- Pivot of one folding propeller blade on a drone's rotor.
- Heights are from the lower jaw's underside.
- Lower jaw: 0 to 11 mm, bore 13.97 mm, with a recess below of 18 mm diameter and 2.5 mm depth. A cover that turns with the rotor lies 0.5 mm beneath.
- Blade: plain bush, 14.04 mm bore, from 12.5 to 22.5 mm.
- Upper jaw: 24 to 30 mm, bore 14.03 mm.
- An M8 screw with a wide washer comes from above. It must be able to squeeze jaws and blade together to set the friction.
- Load: 7.6 kN sideways from the blade at 2580 rpm; the blade folds by 92° either way.
- Rain, dust and spray.
- 2400 a year.

A screw's thread should not carry a blade, so the pull goes through a plain 14 mm shank held in both jaws. The M8 screw only closes the stack.

The shank is drilled for that screw, which leaves about 240 mm³ of section modulus. Depending on where the jaws bear, 7.6 kN then bends it at 100 to 115 MPa. 42CrMo4 has several times that in hand.

A head of 17.5 × 2.5 mm fills the recess flush, clear of the cover below, and keeps the pin from being drawn upward. The pin is 29.5 mm long and ends 0.5 mm below the upper jaw's top, so the screw presses the jaw.

It is turned from bar, and the head is faced in a second hold. The thread is 16 mm deep. Nickel plating protects the running surface.

The model, in CadQuery:

```python
"""Blade pin."""

import cadquery as cq

BOSS_TOP = 103
HUB_T, ROOT_T, HUB_CAP_T, SHIM_T = 11, 11, 6, 1
BLADE_PIN_D = 14
BLADE_PIN_HEAD = (17.5, 2.5)
PITCH = {3: 0.5, 4: 0.7, 5: 0.8, 6: 1, 8: 1.25, 12: 1.5, 36: 1.5}

HUB_Z = BOSS_TOP + HUB_T
HUB_TOP = HUB_Z + 2 * SHIM_T + ROOT_T + HUB_CAP_T
BLADE_PIN_L = HUB_TOP - BOSS_TOP - 0.5  # it ends inside the cap, so that its screw sets the blade's friction
BLADE_PIN_THREAD = (8, 16)  # diameter, depth


def blade_pin_profile():
    r, head, high = BLADE_PIN_D / 2, BLADE_PIN_HEAD[0] / 2, BLADE_PIN_HEAD[1]
    return [(0, 0), (head - 0.5, 0), (head, 0.5), (head, high), (r, high), (r, BLADE_PIN_L - 0.8), (r - 0.8, BLADE_PIN_L), (0, BLADE_PIN_L)]


def make_blade_pin():
    """A plain shank, borne by both jaws: 100 to 115 MPa in bending at the blade's greatest pull of 7.6 kN."""
    d, depth = BLADE_PIN_THREAD
    pin = cq.Workplane("XZ").polyline(blade_pin_profile()).close().revolve(360, (0, 0, 0), (0, 1, 0))
    # a blind thread has three more pitches of tap drill under it
    return (
        pin
        .faces(">Z").workplane().hole(d, depth)
        .faces(">Z").workplane().hole(d - PITCH[d], depth + 3 * PITCH[d])
    )


result = make_blade_pin()
```
